Under the nose of a self-driving trolley, one part must hold the castor beam's pivot pin and carry the floor camera. Heights are from the floor, the rest from the pivot's middle.

- Frame: two 30 mm square tubes run across, 130 over their outer faces, undersides at 204.
- Pin: 16 mm, fore and aft, at 187. The beam's boss, 129 long over its bushes, turns between the pin's supports; the beam's underside is at 172.
- Camera: 38 square, 22 tall, looking down on the centre line; 16 mm lens, two M3 28 apart across.
- Lamps: four pressed pillars in 4.2 mm holes, 37 to each side and 42 fore and aft; two 8 mm lead grommets, 26 to the right and 42 fore and aft.
- Cable ties: two 6.5 mm holes facing the nose, 36 to each side, at 165.

One end of the pin pushes up with 1,430 N at worst. We need 300 a year.

The pin needs a support at each end and the camera needs a floor between them, so one U of sheet does both jobs. It is laser-cut from 3 mm S235 and folded, 130 inside, so that its legs lap the outer faces of both tubes.

The floor's upper face lies at 145. The camera reaches 167 there, 5 mm under the beam. The legs rise to 223, which gives 19 mm of overlap on the tubes for welding. At 96 mm wide, the lamp pillars' holes keep 9 mm to the edge.

At the pin the worst leg bears 1,430 / (16 x 3) = 30 MPa, so 3 mm is ample. Welding would pull two finished holes out of line; both are therefore cut small and reamed in one pass after the seat is welded in. The boss, 129 long over its bushes, has 1 mm of end play. The lens hole is 16.5 mm, and the tie holes go through the front leg only.

The model, in build123d:

```python
"""Camera seat. Its origin lies under the pivot's middle, on the seat's underside, 142 above the floor."""

from build123d import *

SIDES = (1, -1)  # the cart's left (+x) and right; its nose points to -y
TUBE = 30
FRONT_YS = (-338, -238)
CLEAR = {3: 3.4, 4: 4.5, 5: 5.5, 6: 6.6, 8: 9}  # clearance holes
EYE_SEAT_T, EYE_SEAT_W, EYE_SEAT_Z, EYE_SEAT_TOP = 3, 96, 142, 223  # floor camera's seat, and fork of the castor beam
ROCK_Z = 187
ROCK_PIN = 16
LENS = (16, 4)
CAMERA_PITCH = 28
LAMP_PITCH = 74
LAMP_OFF = 42
LAMP_PLUG_X = -26
LEAD_GROMMET = (8, 11)
STANDOFF_D = 4.2
TIE_HOLE = 6.5
SEAT_TIE_X = 36
SEAT_TIE_Z = 165
UP = (0, 0, 1)
LEFT = (1, 0, 0)
BACK = (0, 1, 0)
AHEAD = (0, -1, 0)
ON_FLOOR = (Align.CENTER, Align.CENTER, Align.MIN)


def at(point, way=UP, across=None):
    """The place at a point whose z runs along way."""
    return Plane(origin=point, x_dir=across or (LEFT if abs(Vector(way).normalized().X) < 0.01 else Vector(UP).cross(Vector(way))), z_dir=way).location


def grid(pitch, middle=(0, 0)):
    return [(middle[0] + i * pitch[0] / 2, middle[1] + j * pitch[1] / 2) for i in SIDES for j in SIDES]


def rod(d, low, high, mode=Mode.ADD):
    """A round boss along z in the part that is being built."""
    with Locations((0, 0, low)):
        Cylinder(d / 2, high - low, align=ON_FLOOR, mode=mode)


def bore(d, low, high):
    rod(d, low, high, Mode.SUBTRACT)


def both(size):
    return (-size / 2, size / 2)


def folded(plane, corners, t, r):
    """Section of bent sheet, t thick with inside radius r, along the corners of its middle line."""
    points = [Vector(*c) for c in corners]
    normals = [(b - a).normalized().rotate(Axis.Z, 90) for a, b in zip(points, points[1:])]
    mitres = [normals[0], *((m + n) / (1 + m.dot(n)) for m, n in zip(normals, normals[1:])), normals[-1]]
    left, right = ([p + m * (s * t / 2) for p, m in zip(points, mitres)] for s in SIDES)
    with BuildSketch(plane) as sketch:
        Polygon(*right, *left[::-1], align=None)
        for k in range(1, len(points) - 1):
            inner, outer = (left[k], right[k]) if normals[k - 1].cross(normals[k]).Z > 0 else (right[k], left[k])
            fillet(sketch.vertices().sort_by_distance(outer)[0], r + t)
            fillet(sketch.vertices().sort_by_distance(inner)[0], r)
    return sketch.sketch


LAMP_SCREWS = grid((LAMP_PITCH, 2 * LAMP_OFF))
SEAT_SPAN = FRONT_YS[1] - FRONT_YS[0] + TUBE  # the camera seat laps the outer faces of both front members
SEAT_TIES = [at((s * SEAT_TIE_X, -SEAT_SPAN / 2 - EYE_SEAT_T, SEAT_TIE_Z - EYE_SEAT_Z), AHEAD) for s in SIDES]


def seat_section(plane, inside, t, high):
    half = inside / 2 + t / 2
    return folded(plane, [(-half, high), (-half, t / 2), (half, t / 2), (half, high)], t, t)


def camera_holes():
    bore(LENS[0] + 0.5, -5, 5)
    with GridLocations(CAMERA_PITCH, 0, 2, 1):
        bore(CLEAR[3], -5, 5)


with BuildPart() as seat:
    extrude(seat_section(Plane.YZ, SEAT_SPAN, EYE_SEAT_T, EYE_SEAT_TOP - EYE_SEAT_Z), EYE_SEAT_W / 2, both=True)
    with Locations(at((0, 0, ROCK_Z - EYE_SEAT_Z), BACK)):
        bore(ROCK_PIN, *both(2 * SEAT_SPAN))
    camera_holes()
    with Locations(*LAMP_SCREWS):
        Hole(STANDOFF_D / 2)
    with Locations(*[(LAMP_PLUG_X, s * LAMP_OFF) for s in SIDES]):
        Hole(LEAD_GROMMET[0] / 2)
    with Locations(*SEAT_TIES):
        Hole(TIE_HOLE / 2, 2 * EYE_SEAT_T)

result = seat.part
```
